A ball bearing that takes 650 N of screw thrust in both directions sits in an aluminium cap, and this part locks its outer ring in place. The bearing's rear face lies 5 mm below the cap's inner face; its outer ring is 26 mm outside, its seal reaches out to 21.8 mm, and a 14 mm spacer turns with the screw right behind it. The cap has an M28 × 1 thread 5.5 mm deep from its inner face, nothing may stand out of that face, and 1,500 are needed a year, each tightened to 6 N m.

The part has to press on the outer ring only. A nose 0.7 mm high, from 21.8 to 25.6 mm in diameter, does that, and inside it the face is set back by 0.5 mm to stay off the seal. The 16 mm bore leaves 1 mm all round the turning spacer.

It is 4.8 mm long, so it ends 0.2 mm below the cap's face. At 6 N m it clamps with about 6 / (0.2 × 0.028) = 1,070 N, which exceeds the 650 N of thrust, so the bearing stays seated when the screw pulls.

A threaded ring is plain lathe work, so it is turned from free-cutting steel bar and blackened. Nothing may stand out for a spanner, so four 2.5 mm holes on a 20.5 mm circle take a pin driver.

CAD program (FreeCAD, mm):

```python
"""Bearing ring. Threaded ring, M28 x 1, that clamps the fixed bearing's outer ring. Its nose lies at z = 0."""

import math

import FreeCAD as App
import Part
from FreeCAD import Vector

RING_D = 28
FIXED_SEAL_D = 21.8
RING_L, RING_NOSE, RING_NOSE_D, RING_BORE, RING_RELIEF, RING_EDGE = 4.8, 0.7, 25.6, 16, 0.5, 0.7
RING_HOLE_D, RING_HOLE_PCD = 2.5, 20.5  # for a pin driver

r, edge = RING_D / 2, RING_EDGE
points = [(FIXED_SEAL_D / 2, 0), (RING_NOSE_D / 2, 0), (RING_NOSE_D / 2, RING_NOSE), (r - edge, RING_NOSE), (r, RING_NOSE + edge), (r, RING_L - edge),
          (r - edge, RING_L), (RING_BORE / 2, RING_L), (RING_BORE / 2, RING_RELIEF), (FIXED_SEAL_D / 2 - RING_RELIEF, RING_RELIEF)]
profile = Part.Face(Part.makePolygon([Vector(x, 0, z) for x, z in points + points[:1]]))
ring = profile.revolve(Vector(0, 0, 0), Vector(0, 0, 1), 360)

holes = []
for i in range(4):
    a = math.radians(90 * i)
    pos = Vector(RING_HOLE_PCD / 2 * math.cos(a), RING_HOLE_PCD / 2 * math.sin(a), -1)
    holes.append(Part.makeCylinder(RING_HOLE_D / 2, RING_L + 2, pos))

result = ring.cut(holes)
Part.show(result)
```
